The rocker steers a tilting head: it swings on a fixed pivot and guides the joint where a cylinder and a link meet. Two of these plates make it.
- Datum: the pivot axis. The joint's axis is parallel to it, 310 mm away.
- At the pivot: a tube of 55 mm outside diameter, fixed in both plates.
- At the joint: a 30 mm pin that must not turn in the plates. Its head has a hole for an M6 screw, 22 mm from the pin's axis.
- The plates stand 80 mm apart inside; the walls outside them are 200 mm apart.
- Up to 70 kN pull or 52 kN push along the line between the axes, shared by both.
- Outdoors; 240 a year.

Cylinder and link act on the same pin, so the rocker only pushes or pulls along its length and needs no depth against bending. A straight plate with two round ends does it: 12 mm S355, cut by laser, 80 mm wide at the pivot and 64 at the joint.

Each plate takes 35 kN pulled and 26 pushed. Beside the pin hole 34 x 12 mm remain, which gives 86 MPa at 35 kN; beside the tube hole it is 119. Pushed, a plate 310 mm long and 12 thick buckles only at about 200 kN.

The tube's hole is 55.4 mm, for welding. The pin hole is drilled and reamed through both plates after that, since the weld would spoil the alignment. The M6 thread for the pin's screw lies 22 mm from it on the centre line, toward the pivot, where the plate widens.

The part in FreeCAD (millimetres):

```python
"""Rocker plate."""

import math

import FreeCAD as App
import Part
from FreeCAD import Vector

LUG = 12
FIT_UP = 0.4  # of a piece that is welded into a hole
KEEPER_D, KEEPER_AT = 6, {40: 35, 30: 22}  # a screw through its head, so far off its axis, keeps a greased pin from turning
ROCKER_L = 310
HEAD_PIN_D = 30
HEAD_TUBE_D = 55


def polar(r, angle, centre=(0, 0)):
    a = math.radians(angle)
    return Vector(centre[0] + r * math.cos(a), centre[1] + r * math.sin(a), 0)


def heading(a, b):
    return math.degrees(math.atan2(b[1] - a[1], b[0] - a[0]))


def lobes(*circles):
    """Tangents round circles (u, v, r), anticlockwise; r is 0 at a sharp corner and negative in a hollow."""
    pairs = list(zip(circles, circles[1:] + circles[:1]))
    runs = [heading(a, b) + math.degrees(math.asin((a[2] - b[2]) / math.dist(a[:2], b[:2]))) for a, b in pairs]
    edges = []
    for k, (a, b) in enumerate(pairs):
        if a[2]:
            turn = (runs[k] - runs[k - 1]) % 360 - 360 * (a[2] < 0)
            points = [polar(a[2], runs[k - 1] - 90 + turn * f, a) for f in (0, 0.5, 1)]
            edges.append(Part.Arc(*points).toShape())
        edges.append(Part.makeLine(polar(a[2], runs[k] - 90, a), polar(b[2], runs[k] - 90, b)))
    return Part.Face(Part.Wire(edges))


def holes(d, *places):
    """Through holes along z."""
    return [Part.makeCylinder(d / 2, LUG + 2, Vector(p[0], p[1], -1)) for p in places]


def keeper(d, centre, angle):
    """Where the keeper screw of a pin of this size stands."""
    return polar(KEEPER_AT[d], angle, centre)


plate = lobes((0, 0, 40), (ROCKER_L, 0, 32)).extrude(Vector(0, 0, LUG))
plate = plate.cut(
    holes(HEAD_TUBE_D + FIT_UP, (0, 0))
    + holes(HEAD_PIN_D, (ROCKER_L, 0))
    + holes(KEEPER_D, keeper(HEAD_PIN_D, (ROCKER_L, 0), 180))
)

result = plate
Part.show(result)
```
